- Keeps the front wheel's spray off a city cyclist's clothes.
- Datum: the wheel's axle. Angles start level ahead and rise over the top to the rear.
- Tyre: 330 mm radius, 47 mm wide.
- Fork: its blades leave 59 mm between them. The underside of its crown comes to 358 mm from the axle.
- Crown bolt: M6, through the crown's rear face 191 mm behind and 328 mm above the axle, square to the steering axis, which leans back 19 degrees. A steel sleeve, 8 mm across and 3 mm long, surrounds it here. The sleeve's 14 mm flange, under the bolt's head, keeps the lug on.
- Wire stay: crosses the outside at 169 degrees; its clip has a 4 mm rivet at 167.4 degrees.
- Load: shaking and the odd knock.
- Rain, salt, sun and frost.
- 20,000 a year.

Spray, salt and knocks suit polypropylene, and 20,000 a year pays for an injection mould. The plain grade turns brittle near 0 °C and cracks in the sun, so it must be an impact copolymer stabilised with carbon black. The arc's wall is 2 mm throughout.

The crown's outer face runs at 352 mm radius, which leaves 6 mm under the fork crown and 20 mm over the tyre. The sides end at 333 mm, just outside the tread, and are about 55 mm apart, so they pass between the blades. The guard covers 92 to 185 degrees, from the top of the wheel to just below axle height behind. Spray leaving the tread below about 203 degrees passes under the moulded tail: flying straight off, it needs 19 degrees to get from 330 mm radius to the inner face at 350 mm, and the tail ends at 184. With the moulding alone it flies on up to the rider's shins, so without a flap the guard does not keep the clothes dry. The tail therefore has two 4.1 mm holes, 12 mm apart and 9.5 mm from its end, for a rubber flap that hangs 200 mm lower, to about 110 mm above the road. The flap's lower end is 416 mm from the axle at 212 degrees, and spray needs 38 degrees to get out that far, so the flap stops what leaves the tread above about 250 degrees. What leaves lower starts at 20 degrees or less from level. At 15 km/h that is about 1.4 m/s upward, or 0.1 m of climb, so it wets the shoes, not the clothes.

The flap is a piece of its own, which I ask the bicycle's designer to add: EPDM 2 mm thick, 220 mm long and 55 mm wide, narrowed to 22 mm where it laps the outside of the guard's crown. Two 4 mm rivets hold it, each with a washer on the rubber so that it cannot tear off over the head.

A lug 20 mm wide rises behind the fork crown to the bolt. It stands along the steering axis, and I open the mould in that direction, so neither lug nor arc forms an undercut. The holes for the bolt, the clip's rivet and the flap's two rivets lie across it, so all four are drilled after moulding. At the bolt the lug is about 2.7 mm thick, less than the 3 mm sleeve. The steel therefore takes the bolt's force, and the plastic cannot creep and loosen it.

CAD program (FreeCAD, mm):

```python
"""Front mudguard."""

import FreeCAD as App
import Part
from FreeCAD import Vector
from math import cos, degrees, radians, sin, tan


def polar(r, angle):
    return Vector(r * cos(radians(angle)), r * sin(radians(angle)), 0)


HEAD_ANGLE = 71
RAKE = 58
FORK_LEAN = 90 - HEAD_ANGLE
GUARD_R = 352
GUARD_T = 2
CROWN_D = 32
CROWN_BOLT = 372
GUARD_EDGE = 333
GUARD_SIDE = [(GUARD_EDGE - 7, 28), (340, 27.3), (348, 22), (GUARD_R, 13)]
FRONT_ARC = (92, 185)
FRONT_STAY_ANGLE = 169
CLIP_REACH = 10
LUG_T = 3
LIMITER_D = 8
CLIP_TURN = degrees(CLIP_REACH / GUARD_R)
FLAP_ANGLE = 182
FLAP_RIVET_GAP = 12  # between the centres of the flap's two rivets, on the flat of the crown
ACROSS = Vector(0, 0, 1)
# the steering axis in the side view, with the axle at the origin
FORK_VIEW = App.Placement(
    polar(-RAKE, FORK_LEAN),
    App.Rotation(polar(1, FORK_LEAN), Vector(0, 0, -1), polar(1, FORK_LEAN + 90), "XZY"),
)


def guard_section():
    points = [(200, -28), *((r, -z) for r, z in GUARD_SIDE), *reversed(GUARD_SIDE), (200, 28)]
    points = [Vector(r, 0, z) for r, z in points]
    radius = 9
    edges = []
    start = points[0]
    for before, corner, after in zip(points, points[1:], points[2:]):
        if corner.x < GUARD_EDGE:
            edges.append(Part.makeLine(start, corner))
            start = corner
            continue
        a = (before - corner).normalize()
        b = (after - corner).normalize()
        half = a.getAngle(b) / 2
        reach = radius / tan(half)
        middle = corner + (a + b).normalize() * (radius / sin(half) - radius)
        arc_start = corner + a * reach
        arc_end = corner + b * reach
        edges.append(Part.makeLine(start, arc_start))
        edges.append(Part.Arc(arc_start, middle, arc_end).toShape())
        start = arc_end
    edges.append(Part.makeLine(start, points[-1]))
    edges.append(Part.makeLine(points[-1], points[0]))
    return Part.Face(Part.Wire(edges))


def guard_body(inset, arc):
    """The mudguard's outer shape filled in to 200 mm from the axle, or with an inset the room under it."""
    section = guard_section()
    if inset:
        section = section.makeOffset2D(-inset)
    body = section.revolve(Vector(0, 0, 0), ACROSS, arc[1] - arc[0])
    body.rotate(Vector(0, 0, 0), ACROSS, arc[0])
    return body


def guard_trim(arc):
    """All that lies under the mudguard's edge, which sweeps up to the crown at the free ends."""
    a, b = arc
    nose = [polar(GUARD_R + 9, a + 1), polar(GUARD_EDGE - 9, a + 3)]
    tail = [polar(GUARD_EDGE - 9, b - 3), polar(GUARD_R + 9, b - 1)]
    outline = [polar(600, a), *nose, Vector(0, 0, 0), *tail, polar(600, b), polar(900, b + 60), polar(900, a - 60)]
    ends = Part.Face(Part.makePolygon(outline + [outline[0]])).extrude(Vector(0, 0, 160))
    ends.translate(Vector(0, 0, -80))
    return Part.makeCylinder(GUARD_EDGE, 160, Vector(0, 0, -80)).fuse(ends)


def guard_lug():
    """The lug with its rounded corners, drafted by 0.6 degrees towards the top."""
    height = CROWN_BOLT + 9 - 338
    draft = height * tan(radians(0.6))
    radius = 0.8
    x = (LUG_T + 0.4) / 2
    y = 20 / 2
    cx = x - radius
    cy = y - radius

    profile = [
        Vector(-x, -cy, 0),
        Vector(x, -cy, 0),
        Vector(x - draft, -cy, height),
        Vector(draft - x, -cy, height),
        Vector(-x, -cy, 0),
    ]
    broad = Part.Face(Part.makePolygon(profile)).extrude(Vector(0, 2 * cy, 0))
    profile = [
        Vector(-cx, -y, 0),
        Vector(-cx, y, 0),
        Vector(-cx, y - draft, height),
        Vector(-cx, draft - y, height),
        Vector(-cx, -y, 0),
    ]
    narrow = Part.Face(Part.makePolygon(profile)).extrude(Vector(2 * cx, 0, 0))

    corners = []
    for px, py, turn in [(cx, cy, 0), (-cx, cy, 90), (-cx, -cy, 180), (cx, -cy, 270)]:
        centre = Vector(px, py, 0)
        corner = Part.makeCone(radius, radius - draft, height, centre, Vector(0, 0, 1), 90)
        corner.rotate(centre, Vector(0, 0, 1), turn)
        corners.append(corner)

    lug = broad.multiFuse([narrow, *corners]).removeSplitter()
    foot = App.Placement(Vector(-(CROWN_D + LUG_T) / 2, 0, 338), App.Rotation())
    lug.Placement = FORK_VIEW.multiply(foot)
    return lug


def guard_moulding(arc):
    return (
        guard_body(0, arc)
        .fuse(guard_lug())
        .cut(guard_body(GUARD_T, (arc[0] - 5, arc[1] + 5)))
        .cut(guard_trim(arc))
    )


blank = guard_moulding(FRONT_ARC)

clip_angle = FRONT_STAY_ANGLE - CLIP_TURN
clip_hole = Part.makeCylinder(4.1 / 2, 5, polar(GUARD_R + 1, clip_angle), polar(-1, clip_angle))
limiter_hole = Part.makeCylinder(
    (LIMITER_D + 0.1) / 2,
    10,
    FORK_VIEW.multVec(Vector(-CROWN_D / 2 - 5, 0, CROWN_BOLT)),
    polar(1, FORK_LEAN),
)

# for the rubber flap that hangs from the tail
flap_holes = [
    Part.makeCylinder(4.1 / 2, 5, polar(GUARD_R + 1, FLAP_ANGLE) + ACROSS * z, polar(-1, FLAP_ANGLE))
    for z in (-FLAP_RIVET_GAP / 2, FLAP_RIVET_GAP / 2)
]

result = blank.cut(clip_hole).cut(limiter_hole)
for flap_hole in flap_holes:
    result = result.cut(flap_hole)
Part.show(result)
```
